Four of these carry the two cross shafts that lift a 600 kg rack on a warehouse robot (6,000 a year).

- Datum: an 8 mm dowel that stands 10 mm out of a machined pad, 23 x 88 mm.
- The shaft's axis runs 54 mm above the pad, across its length.
- The shaft turns in a flanged bush: 23 mm outside, 15 long, with a flange 30 x 1.5. The flange bears on a face 9.5 mm from the dowel's axis.
- The pad has two M8 threads, 30 mm either side of the dowel along its length.
- Worst load, in a hard stop: 4.6 kN horizontally along the pad and 3.7 kN downward.
- The shaft rocks by 51° at each lift.
- It is lowered in with the shaft and fixed from above.

The load pushes along the pad, 54 mm above it, so the block needs a long foot and a stout neck in that direction. The outline is flat, so it is laser-cut from 19.05 mm S355 plate. Only the foot and the bush's seat are machined, and then it is zinc plated with the seat plugged: 8 µm of zinc all round would take 16 µm off a bore whose H7 tolerance is only 21 µm.

The neck is 40 mm wide. Just above the foot it sees 4,600 × 39 / (19.05 × 40² / 6) = 35 MPa in bending and 3,700 / (19.05 × 40) = 5 MPa in compression, 40 MPa in all. The 23 mm seat keeps 8.5 mm of steel round the bush.

The foot is 80 mm long and 15 high, with 9 mm holes 30 mm either side. An M8 cap head, 13 mm across, just clears the R3 corner beside the neck, and a key reaches it from above. The dowel's hole is 8.1 mm wide and 11 deep: the block drops on easily, and the dowel backs up the screws' friction.

The model, in build123d:

```python
"""Bearing block.

The origin is on the shaft's axis, in the face that carries the bush's flange.
x runs along the pad, y up and z through the plate: the pad is at y = -54, and the dowel's axis at x = 0, z = 9.525.
"""

from build123d import *

HEAVY = 19.05
CLEARANCE = {3: 3.4, 4: 4.5, 5: 5.5, 6: 6.6, 8: 9, 10: 11}
SIDES = (1, -1)
LEAD_IN = 0.6
DOWEL_D = 8
DOWEL_HOLE = 11
DOWEL_SLIP = 8.1
PAD_Z = 36
WHEEL_D = 180
AXLE_Z = WHEEL_D / 2
JOURNAL_BUSH = 23
BLOCK_L, BLOCK_FOOT, BLOCK_R, BLOCK_SCREW = 80, 15, 20, 30
CUT = Mode.SUBTRACT
STANDING = (Align.CENTER, Align.CENTER, Align.MIN)
MIDDLE = [(0, 0)]


def toward(origin, z_dir, x_dir=None):
    return Location(Plane(origin=origin, x_dir=x_dir, z_dir=z_dir))


def rounds(d, z0, z1, at=MIDDLE, mode=Mode.ADD):
    with Locations(*at), Locations((0, 0, z0)):
        Cylinder(d / 2, z1 - z0, align=STANDING, mode=mode)


def holes(d, z0, z1, at=MIDDLE):
    rounds(d, z0, z1, at, CUT)


def countersinks(d, z, at=MIDDLE, under=False, mode=CUT):
    with Locations(*at), Locations(Pos(0, 0, z) * Rot(0 if under else 180, 0, 0)):
        Cone(d / 2, d / 4, d / 4, align=STANDING, mode=mode)


def lead_ins(d, z, at=MIDDLE, under=False):
    countersinks(d + 2 * LEAD_IN, z, at, under)


def dowel_holes(z, at, d=DOWEL_D):
    holes(d, z - DOWEL_HOLE, z, at)
    with Locations(*at), Locations(Pos(0, 0, z - DOWEL_HOLE) * Rot(180, 0, 0)):
        Cone(d / 2, 0, 0.3 * d, align=STANDING, mode=CUT)


def block_outline(stock=0.0):
    drop = AXLE_Z - PAD_Z
    with BuildSketch(mode=Mode.PRIVATE) as outline:
        Circle(BLOCK_R)
        Rectangle(2 * BLOCK_R, drop, align=(Align.CENTER, Align.MAX))
        with Locations((0, BLOCK_FOOT - drop)):
            Rectangle(BLOCK_L, BLOCK_FOOT + stock, align=(Align.CENTER, Align.MAX))
        fillet(outline.vertices().group_by(Axis.Y)[1], 3)
    return outline.sketch


outline = block_outline()
drop = AXLE_Z - PAD_Z
screw = BLOCK_SCREW
foot = BLOCK_FOOT

with BuildPart(mode=Mode.PRIVATE) as block:
    extrude(outline, HEAVY)
    holes(JOURNAL_BUSH, 0, HEAVY)
    lead_ins(JOURNAL_BUSH, 0, under=True)
    holes(CLEARANCE[8], 0, foot, [toward((s * screw, -drop, HEAVY / 2), (0, 1, 0)) for s in SIDES])
    dowel_holes(0, [toward((0, -drop, HEAVY / 2), (0, -1, 0))], DOWEL_SLIP)

result = block.part
```
